Design the sliding bar that closes a bracelet's ring clasp. The datum is the ring's centre, with angles anticlockwise.

- Bore: 2.1 mm, on a 6.1 mm centre-line radius.
- Gate: between mouths at 20° and 51°. Shut, the bar bridges it and enters the far mouth by at least 1 mm. After 45° of travel it is clear.
- Spring: 0.25 mm wire, 1.9 mm outside. It pushes on the bar's rear end, which must be at 120° when shut.
- Knob: a radial stem at 67.5° when shut. Its knurled foot ends at radius 5.85 mm and measures about 1.30 mm when finished.

The chain pulls 35 N outward in mid-gate. The bar shows in the gate and must match polished silver at a low price, free of nickel, through daily washing. 2,000 a year.

The bar has to follow a curved bore, so it is round brass C260 wire curled to the same 6.1 mm radius, then silver plated.

At 1.9 mm it has 0.2 mm of play, less than the spring's wire, so a coil cannot climb alongside. It runs from 6° to 120°. The tip stands 1.5 mm inside the far mouth when shut and level with the near mouth after 45°. A 0.5 mm chamfer leads the nose in; the tail is cut square for the spring.

With bearing points taken as 4.5 mm apart, wider than the gate, 35 N gives 39 N·mm and 58 MPa.

The knob's hole is blind, 1.25 mm across and 1.2 mm deep plus the drill's point, so metal remains beneath it. Plating closes it to about 1.20 mm, which grips the foot by 0.1 mm. It lies 16.5° behind the near mouth, away from the bending in the gate.

The model, in CadQuery:

```python
"""Bolt."""

import cadquery as cq

RING_D, TUBE_D = 15, 2.8
RING_R = (RING_D - TUBE_D) / 2
BOLT_MOUTH = 51
BOLT_D = 1.9  # 0.2 of play, which is less than the spring's wire
TRAVEL = 45
KNOB_AT = 90 - TRAVEL / 2
BOLT_TIP = BOLT_MOUTH - TRAVEL  # 1.5 mm inside the far mouth when shut, level with its own when open
BOLT_TAIL, BOLT_NOSE = 120, 0.5  # a square tail for the spring, and a tapered nose that finds the mouth
STEM_HOLE = 1.25
STEM_DEPTH = 1.2
STEM_FOOT = RING_R + BOLT_D / 2 - STEM_DEPTH

bolt = (
    cq.Workplane("XZ")
    .moveTo(RING_R, 0)
    .circle(BOLT_D / 2)
    .revolve(BOLT_TAIL - BOLT_TIP, (0, 0, 0), (0, 1, 0))
    .faces("<Y")
    .edges()
    .chamfer(BOLT_NOSE)
    .rotate((0, 0, 0), (0, 0, 1), BOLT_TIP)
)

stem_hole = (
    cq.Workplane("XY")
    .polyline([
        (STEM_FOOT - 0.3 * STEM_HOLE, 0),  # the drill's point
        (STEM_FOOT, STEM_HOLE / 2),
        (STEM_FOOT + STEM_DEPTH, STEM_HOLE / 2),
        (STEM_FOOT + STEM_DEPTH, 0),
    ])
    .close()
    .revolve(360, (0, 0, 0), (1, 0, 0))
    .rotate((0, 0, 0), (0, 0, 1), KNOB_AT)
)

result = bolt.cut(stem_hole)
```
